Eight motor controllers ride beside the arms of a cargo drone, each in a case that holds it and sheds its heat, about 150 W, into the rotors' downwash. Distances run inward from the rotor axis. The case's open rim faces the arm tube, on a plane 32 mm from the tube's axis. There the motor mount has M5 threads at 65 mm, 22 mm above and below the axis. The potted controller, 140 × 64 × 14 mm, is centred at 156 mm and has M3 screws at 175 mm, 37 mm above and below. Plastic bridges lie on the case's top and bottom, 96 mm apart, with M4 screws at 65 and 245 mm, 15 mm out from the rim. It works in rain; 1,600 a year.

The controller is screwed to the floor of a 21 mm deep pocket, so its heat has only 2 mm of metal to cross before it reaches the cooling grooves.

Sixteen grooves, 5 mm wide and 11 mm deep, leave 2 mm fins. They run up and down, along the rotors' wash. Farther in, fourteen pockets of the same depth save weight and add surface. Between the two fields a solid land stays at 175 mm, where the controller's M3 threads need depth.

The side walls are 2.5 mm thick. They thicken at the corners to take the M4 threads, and the end near the rotor stays solid round the two M5 screws, whose heads are sunk below the fins.

A die could pay at 1,600 a year, but casting alloys conduct less heat and thin fins would need draft. So the case is milled from 6061 and anodised. Its temperature is to be tested.

The part in build123d (millimetres):

```python
"""Controller case. Finned tray for one speed controller: x along the arm, z outward from its rim."""

from build123d import *

CASE_IN, CASE_OUT, CASE_Y, CASE_T, CASE_HALF, CASE_POCKET, FIN = -252, -56, 32, 34, 48, 21, 11
CASE_SCREW = (-65, 22)          # into the mount's ears
BRACKET_SCREWS = (-245, -65)
BRACKET_SCREW_Y = 47
FIN_PITCH, GROOVE, GROOVES, FIRST_GROOVE = 7, 5, 16, -63
ESC_SCREW = (-175, 37)
THREAD = {3: (0.5, 2.5, 3.4), 4: (0.7, 3.3, 4.5), 5: (0.8, 4.2, 5.5), 6: (1, 5, 6.6), 8: (1.25, 6.8, 9), 10: (1, 9, 11), 12: (1.75, 10.2, 13.5), 16: (1.5, 14.5, 17.5)}
Y = Vector(0, 1, 0)
Z = Vector(0, 0, 1)
DOWN = (Align.CENTER, Align.CENTER, Align.MAX)
BOTH = (-1, 1)


def on(point, normal=Z):
    """A place on a face: its z points out of the metal."""
    return Location(Plane(point, z_dir=normal))


def holes(places, d, depth):
    with Locations(*places):
        Cylinder(d / 2, depth, align=DOWN, mode=Mode.SUBTRACT)


def tapped(places, d, depth):
    """Blind threads, drilled two pitches deeper."""
    holes(places, d, depth)
    holes(places, THREAD[d][1], depth + 2 * THREAD[d][0])


def clear(places, d, depth):
    holes(places, THREAD[d][2], depth)


def outline(points, plane=Plane.XY):
    """A face through corners (x, y) or (x, y, radius)."""
    with BuildSketch() as sketch:
        with BuildLine():
            Polyline(*[p[:2] for p in points], close=True)
        make_face()
        for x, y, radius in (p for p in points if len(p) > 2):
            fillet(sketch.vertices().sort_by_distance((x, y, 0))[0], radius)
    face = sketch.sketch.face()
    return plane * (face if face.normal_at().Z > 0 else -face)


CASE_TAPS = [on((x, way * CASE_HALF, BRACKET_SCREW_Y - CASE_Y), Y * way) for x in BRACKET_SCREWS for way in BOTH]

with BuildPart() as case:
    extrude(outline([(CASE_IN, 0), (CASE_OUT, 0), (CASE_OUT, CASE_T, 6), (CASE_IN, CASE_T, 14)], Plane.XZ), CASE_HALF, both=True)
    x0, x1, y = CASE_IN + 13, CASE_OUT - 17, CASE_HALF - 2.5
    room = [(x0, y, 8.5), (x0, 32, 1), (CASE_IN + 3.5, 32, 6.5), (CASE_IN + 3.5, -32, 6.5), (x0, -32, 1), (x0, -y, 8.5),
            (x1, -y, 8.5), (x1, -13, 1), (CASE_OUT - 3, -13, 6.5), (CASE_OUT - 3, 13, 6.5), (x1, 13, 1), (x1, y, 8.5)]
    extrude(outline(room), CASE_POCKET, mode=Mode.SUBTRACT)
    with Locations(*[(FIRST_GROOVE - k * FIN_PITCH, 0, CASE_T) for k in range(GROOVES)]):
        Box(GROOVE, 2 * CASE_HALF, FIN, align=DOWN, mode=Mode.SUBTRACT)
    with BuildSketch(Plane.XY.offset(CASE_T)) as grid:
        with Locations((-207, 0)), GridLocations(29, 13, 2, 7):
            RectangleRounded(27, 11, 3.2)
    extrude(grid.sketch, -FIN, mode=Mode.SUBTRACT)
    screws = [on((CASE_SCREW[0], way * CASE_SCREW[1], CASE_T)) for way in BOTH]
    clear(screws, 5, CASE_T)
    holes(screws, 10, CASE_T - 8)
    tapped([on((ESC_SCREW[0], way * ESC_SCREW[1], CASE_POCKET), -Z) for way in BOTH], 3, 8)
    tapped(CASE_TAPS, 4, 9)

result = case.part
```
